A belt conveyor's tail drum needs a movable support at each end, to tension the belt. Both ends should use the same piece.

Datum: the drum axis, x toward the drive end, z up. The piece lies flat on a side rail 89 high, centred on the axis and beginning at x 65. The rail has M8 screws at x 115 and 155, z 0. An M8 tensioning screw pushes from a block that begins at x 215; its axis is at z 0, 8 off the rail.

The 25 mm shaft passes through into a flange bearing with M8 screws at x ±37.5. An idle roller is held by an M8 screw at z 68. A sheet guard closes the end, outside the belt's 47.5 radius, with M4 screws at z 20 and 70.

Belt pull is 1 kN at each end. We want 15 mm of adjustment each way. 60 a year.

Bearing, roller and guard must all move with the drum, so one flat plate carries them and their gaps stay the same when the belt is tightened. It is laser-cut from 8 mm S235 and painted.

The thickness suits the threads: one diameter for the bearing's M8 screws, and enough edge for M4 holes tapped into the end. Those lie at mid thickness, so the plate fits either side.

A slot 80 x 9, centred at x 135, runs over both rail screws and allows 16 each way. The plate ends at x 200, so 15 remain before the screw block, just what is asked. The tensioning screw pushes on that end. Its axis is level with the plate's outer face, so half its tip bears: 1 kN on about 17 mm2 is 60 MPa, which S235 takes.

The body matches the rail's 89 height. An ear rises to 100 for the roller. The front edge is at x -53, so the guard clears the belt by 5.5. The 35 hole leaves 5 round the shaft.

At the slot, 1 kN on 80 x 8 mm is under 2 MPa. The bearing's balls run 8 outside the plate, 12 from mid thickness, so the pull also bends it: 12 N m on 80 x 8 x 8 / 6 = 853 mm3 is 14 MPa. Together that is 16 MPa, far below the steel's 235.

The model, in CadQuery:

```python
"""Tail plate, drawn lying flat: y here is the brief's z, and z runs through the thickness."""

import cadquery as cq

PITCH = {4: 0.7, 5: 0.8, 6: 1, 8: 1.25, 10: 1.5, 12: 1.75, 16: 2}
CLEARANCE = {4: 4.5, 5: 5.5, 6: 6.6, 8: 9, 10: 11, 12: 13.5, 16: 17.5}
SHAFT_D = 25
SIDE_RAIL_H = 89
TAIL_PLATE_T, TAIL_NOSE, TAIL_EAR, TAIL_EAR_H, TAIL_PLATE_L, TAKE_UP_X, TAKE_UP_SLOT = 8, 53, 35, 100, 200, 135, 80
ROLLER_RISE = 68
NIP_GUARD_BOLT_Z = (20, 70)
FLANGE_UNIT_BOLTS = [(-37.5, 0), (37.5, 0)]


def tap_blind(origin, size, depth):
    """A blind thread, with its tap drill three pitches deeper."""
    core, deep = round(size - PITCH[size], 1), depth + 3 * PITCH[size]
    return (
        cq.Workplane("XY", origin=origin)
        .polyline([
            (0, 0),
            (0, size / 2),
            (depth, size / 2),
            (depth, core / 2),
            (deep, core / 2),
            (deep + 0.3 * core, 0),
        ])
        .close()
        .revolve(360, (0, 0, 0), (1, 0, 0))
    )


edge = SIDE_RAIL_H / 2
tail = (
    cq.Workplane("XY")
    .polyline([(-TAIL_NOSE, -edge), (TAIL_PLATE_L, -edge), (TAIL_PLATE_L, edge), (TAIL_EAR, edge), (TAIL_EAR, TAIL_EAR_H), (-TAIL_NOSE, TAIL_EAR_H)])
    .close()
    .extrude(TAIL_PLATE_T)
    .edges("|Z")
    .fillet(5)
    .faces(">Z")
    .workplane(origin=(0, 0, TAIL_PLATE_T))
    .pushPoints([(0, 0)])
    .hole(SHAFT_D + 10)
    .pushPoints([(TAKE_UP_X, 0)])
    .slot2D(TAKE_UP_SLOT, CLEARANCE[8])
    .cutThruAll()
    .pushPoints(FLANGE_UNIT_BOLTS)
    .hole(8)
    .pushPoints([(0, ROLLER_RISE)])
    .hole(CLEARANCE[8])
)
for z in NIP_GUARD_BOLT_Z:
    tail = tail.cut(tap_blind((-TAIL_NOSE, z, TAIL_PLATE_T / 2), 4, 10))

result = tail
```
